- Needed: 20,000 a year, for the pump of a pool robot
- It guides water past the impeller and up to the outlet grille
- Datum: the impeller's axis, with heights from the floor in mm
- Impeller: 62 across, blades from about 207 to 225, 2,800 rpm, 15 m³/h or more
- Four bosses on the motor unit at (±33, ±27), tops at 201, cored for 3.5 screws
- Water comes in from all sides below 201
- Outlet cover above: a ring of 64 bore and 68 outside, its lower face at 252
- For service it lifts straight up between two edges at x ±40
- Chlorinated water, some sand, no sun

An axial impeller loses flow over its blade tips, so the bore should be close. It must still pass sand and allow for a moulded part on moulded bosses. I taper it from 64.8 mm near the foot to 63.8 at the top, which leaves 1.2 to 1.4 mm round the blades. The taper is also the draft for the core.

Water turns in sharply from the sides, so the mouth flares to 70 mm with a rounded transition.

The tube ends at 251.7, just 0.3 mm under the ring of the cover. That continues the passage without pressing on the cover.

Loads are small and there is no sun, so ABS with a wall near 2.4 mm is enough. The flange is 2.5 mm thick and carries four lugs for the screws. Their rounded corners stay within x ±39, so the duct lifts out past the two edges.

The model, in CadQuery:

```python
"""Duct."""

from math import atan2, degrees, hypot

import cadquery as cq

WALL = 2.5
CLEAR = {2.9: 3.5, 3.5: 4.1, 4.2: 4.8}
DUCT_Z, DUCT_R = (201, 251.7), 32
DUCT_SCREWS = [(sx * 33, sy * 27) for sx in (1, -1) for sy in (1, -1)]

low, top = DUCT_Z
duct = (
    cq.Workplane("XZ")
    .polyline([
        (DUCT_R + 3, low),
        (DUCT_R + 6, low),
        (DUCT_R + 6, low + WALL),
        (DUCT_R + 2.8, low + WALL),
        (DUCT_R + 2.2, top),
        (DUCT_R - 0.1, top),
        (DUCT_R + 0.4, low + 3),
    ])
    .close()
    .revolve(360, (0, 0, 0), (0, 1, 0))
    # outside, where the tube meets the flange
    .edges("%CIRCLE").filter(lambda e: abs(e.radius() - (DUCT_R + 2.8)) < 0.01).fillet(1.5)
    # inside, where the inlet meets the bore
    .edges("%CIRCLE").filter(lambda e: abs(e.radius() - (DUCT_R + 0.4)) < 0.01).fillet(5)
)

for at in DUCT_SCREWS:
    lug = (
        cq.Workplane("XY")
        .box(hypot(*at) + 5 - (DUCT_R + 4), 10, WALL, centered=(False, True, False))
        .edges("|Z").fillet(3)
        .translate((DUCT_R + 4, 0, low))
        .rotate((0, 0, 0), (0, 0, 1), degrees(atan2(at[1], at[0])))
    )
    duct = duct.union(lug)

holes = (
    cq.Workplane("XY", origin=(0, 0, low))
    .pushPoints(DUCT_SCREWS)
    .circle(CLEAR[3.5] / 2)
    .extrude(WALL)
)

result = duct.cut(holes)
```
